Air at 35 kPa of suction or up to 45 kPa of pressure moves a piston in this barrel to work a small gripper; the shop makes 3,000 a year and can't have a die made. The piston's lip seals suit an 18 mm bore, and from the front face its body runs between 3.5 and 41.8 mm, with a hub reaching 45.6 mm. A front cover enters the bore by 2.5 mm and is held by two M3 × 40 screws from the rear, on opposite corners of a 20 mm square, with 5.5 mm of thread in the cover; the rear is shut by a plug 18.96 mm across and 2.6 thick, and an M5 hose barb with a 3.8 mm stud and a 1 mm gasket enters from one side behind the piston. A jaw passes 15 mm from the axis, and 60 mm of length is free.

Stock profile for compact cylinders solves the die problem: 29 mm square, with screw holes on a 20 mm square. It is 6063-T6, sawn to 49.5 mm, bored to 18 H8 and clear anodised. The thinnest wall round the air space, between the plug's seat and the screws' counterbores, is 1.4 mm, and 45 kPa stresses it by only 0.045 × 9.5 / 1.4 = 0.3 MPa.

A cone at the front mouth, 18.8 mm wide, leads the seal lips in. At the rear, a 19 mm seat gives the plug a shoulder, and a thin rim is rolled over it, which saves screws and a cover.

The M5 port is 44 mm from the front, so its 4.2 mm core hole starts just behind the piston's body and no lip crosses it. It is on the side without a channel, where the gasket finds a flat face. Counterbores 15 mm deep sink the screw heads, so a 40 mm screw reaches the cover.

The part in CadQuery (millimetres):

```python
"""Cylinder body, its front face on z = 0 and its rear toward -z. The plug lies between a shoulder and the rolled rim."""

import cadquery as cq

M5, M5_PITCH = 5, 0.8
CYL_W, CYL_CORNER, CYL_END = 29, 2.2, 55.5
CYL_X = 6
CYL_L = CYL_END - CYL_X
CHANNEL_W = 7
CHANNEL_FLOOR_W, CHANNEL_DEPTH, PROFILE_R = 10, 3.5, 0.5  # dovetail for a reed switch
BORE_D, MOUTH_D, MOUTH_L = 18, 18.8, 1.1  # the mouth's 20 degree cone leads the seals' lips in
MOUNT_PITCH, MOUNT_D, MOUNT_SEAT_D, MOUNT_SEAT_DEPTH = 20, 3.5, 6.5, 15
PLUG_SEAT_D = 19
PLUG_L = 2.6
RIM_T = 0.3
RIM_W = 0.45
PLUG_DEPTH = RIM_T + PLUG_L
PORT_AT = 5.5  # from the rear face
PORT_TAP = 4.2  # M5 x 0.8
PORT_Z = PORT_AT - CYL_L
MOUNT_HOLES = [(a * MOUNT_PITCH / 2, b * MOUNT_PITCH / 2) for a, b in ((1, 1), (-1, 1), (-1, -1), (1, -1))]


def turned(*points):
    """Half section (radius, z) of a round piece."""
    return cq.Workplane("XZ").polyline(points).close()


def cylinder_profile():
    """The extruded section, without its holes: a dovetail channel in each side but that of the port."""
    half, floor = CYL_W / 2, CYL_W / 2 - CHANNEL_DEPTH
    profile = cq.Workplane("XY").rect(CYL_W, CYL_W).extrude(-CYL_L).edges("|Z").chamfer(CYL_CORNER)
    channel = (
        cq.Workplane("XY")
        .polyline([(half, -CHANNEL_W / 2), (half, CHANNEL_W / 2), (floor, CHANNEL_FLOOR_W / 2), (floor, -CHANNEL_FLOOR_W / 2)])
        .close()
        .extrude(-CYL_L)
    )
    for angle in (90, 180, 270):
        profile = profile.cut(channel.rotate((0, 0, 0), (0, 0, 1), angle))
    return profile.edges("|Z").fillet(PROFILE_R)


seat, wall = PLUG_SEAT_D / 2, BORE_D / 2
rear = [(wall, PLUG_DEPTH), (seat, PLUG_DEPTH), (seat, RIM_T), (seat - RIM_W, RIM_T), (seat - RIM_W, 0), (0, 0)]
bore = turned((0, 0), (MOUTH_D / 2, 0), (wall, -MOUTH_L), *[(r, depth - CYL_L) for r, depth in rear]).revolve(360, (0, 0), (0, 1))

body = (
    cylinder_profile()
    .cut(bore)
    .copyWorkplane(cq.Workplane("YX", origin=(0, 0, -CYL_L)))
    .pushPoints(MOUNT_HOLES)
    .cboreHole(MOUNT_D, MOUNT_SEAT_D, MOUNT_SEAT_DEPTH)
    .copyWorkplane(cq.Workplane("YZ", origin=(CYL_W / 2, 0, 0)))
    .pushPoints([(0, PORT_Z)])
    .cboreHole(M5 - M5_PITCH, M5, PORT_TAP, CYL_W / 2)
)

result = body
```
